A mobile robot backs onto a wall dock, whose sprung fingers press on two of these contacts to charge its battery at up to 15 A. Each sits in a 5.1 mm hole through an insulating block 16 mm thick, and the holes are 22 mm apart. Behind the block, an M5 stack of washers, nuts and a cable lug takes up 12.6 mm. The faces are wiped with peroxide disinfectant and touched at slightly different places each time; 600 are needed a year.

The current is modest, but the face must forgive a robot that parks a few millimetres off. I turn the contact from copper in one piece, so that the current crosses no joint before the nuts that clamp the lug.

The head is 17 mm across and 4 mm high, with a flat 15 mm wide for the dock's finger. At 22 mm pitch that leaves 5 mm between the two heads. The 5 mm stem is 31 mm long: block and stack use 28.6, and the rest shows that the last nut is fully engaged. An M5 thread has about 14 mm² of copper, so 15 A is close to 1 A/mm². Nickel plating keeps the peroxide off the copper.

CAD program (build123d, mm):

```python
"""Charging contact."""

import math
from build123d import *

CONTACT_STEM = 31


def sind(angle):
    return math.sin(math.radians(angle))


def tand(angle):
    return math.tan(math.radians(angle))


def outline(points, plane=Plane.XY):
    """A face inside the corners (u, v) or (u, v, radius)."""
    spots, ends = [Vector(p[0], p[1]) for p in points], []
    for k, spot in enumerate(spots):
        radius = points[k][2] if len(points[k]) > 2 else 0
        back, on = (spots[k - 1] - spot).normalized(), (spots[(k + 1) % len(spots)] - spot).normalized()
        half = back.get_angle(on) / 2
        reach = radius / tand(half) if radius else 0
        crest = spot + (back + on).normalized() * (radius / sind(half) - radius) if radius else None
        ends.append((spot + back * reach, crest, spot + on * reach))
    edges = []
    for (first, crest, last), following in zip(ends, ends[1:] + ends[:1]):
        if crest is not None:
            edges.append(Edge.make_three_point_arc(first, crest, last))
        if (following[0] - last).length > 1e-6:
            edges.append(Edge.make_line(last, following[0]))
    face = Face(Wire(edges))
    return plane * (face if face.normal_at().Z > 0 else -face)


with BuildPart() as contact:
    revolve(outline([(0, 4), (7.5, 4), (8.5, 3), (8.5, 0), (2.5, 0), (2.5, 0.5 - CONTACT_STEM), (2, -CONTACT_STEM), (0, -CONTACT_STEM)], Plane.XZ), Axis.Z)

result = contact.part
```
